Between a robot's tool flange and the ring-shaped force sensor of its welding head we need a connecting piece, since their bolt circles don't match. One per robot, 400 a year.

Heights count from the flange's face, outward. From the axis, x runs through the flange's dowel, and y a quarter turn anticlockwise from it, seen from the sensor.
- Flange: Ø224, recess Ø100 × 8, eleven M12 threads on a 160 circle at 30° steps, a Ø10 dowel in the twelfth place.
- Sensor: ring Ø190 inside, Ø302 outside, eight M10 threads evenly spaced on 268, the first 22.5° from x. The head's next part reaches into the ring to 21 from the sensor's near face.
- A hose arm's block sits beside the flange, on the robot's side, held by two M8 screws at (−109, 78) and (−86, 101).

The weld pushes with 10 kN along the axis, and with 2 kN sideways 557 out. Every kilogram here comes off the payload.

Mass counts at the end of the arm, so this is a turned disc of 6061-T6, Ø292 × 18.

The force has to travel from the 268 circle in to the 160 circle. Taken as a plate clamped at the inner circle, the 10 kN gives about 20 MPa and the side force's 1,110 N m about 33. Some 50 MPa together is well within this alloy, and the flange supports the disc further out than that.

A Ø100 spigot, 6 long, centres it in the flange, and a Ø190 one, 3 high, centres the sensor. The M12 heads stand on the second spigot inside the ring. They end 15 beyond the sensor's face, 6 short of the next part. The M10 screws pass through from behind. Two M8 threads run through the rim for the hose arm. The middle has a Ø60 opening.

The model, in CadQuery:

```python
"""Adapter."""

import cadquery as cq

SLIP = 0.04
CLEAR = {3: 3.4, 4: 4.5, 5: 5.5, 6: 6.6, 8: 9, 10: 11, 12: 13.5, 16: 17.5, 20: 24}

SENSOR_TOP = 18
ARM_BLOCK_SCREWS = [(-109, 78), (-86, 101)]

spigot = 50 - SLIP / 2
boss = 95 - SLIP / 2
top = SENSOR_TOP + 3

# The corners of the turned profile, with its chamfers worked in.
profile = [
    (30, -5), (31, -6),
    (spigot - 0.8, -6), (spigot, -5.2),
    (spigot, 0),
    (145, 0), (146, 1),
    (146, SENSOR_TOP - 1), (145, SENSOR_TOP),
    (boss, SENSOR_TOP),
    (boss, top - 0.8), (boss - 0.8, top),
    (31, top), (30, top - 1),
]

result = (
    cq.Workplane("XZ")
    .polyline(profile).close()
    .revolve(360, (0, 0, 0), (0, 1, 0))
    .faces(">Z").workplane(origin=(0, 0, 0))
    # flange bolts and dowel
    .polarArray(160 / 2, 30, 30, 11, fill=False).hole(CLEAR[12])
    .pushPoints([(160 / 2, 0)]).hole(10)
    # sensor bolts
    .polarArray(268 / 2, 22.5, 360, 8).hole(CLEAR[10])
    # arm block screws, tapped through
    .pushPoints(ARM_BLOCK_SCREWS).hole(8)
)
```
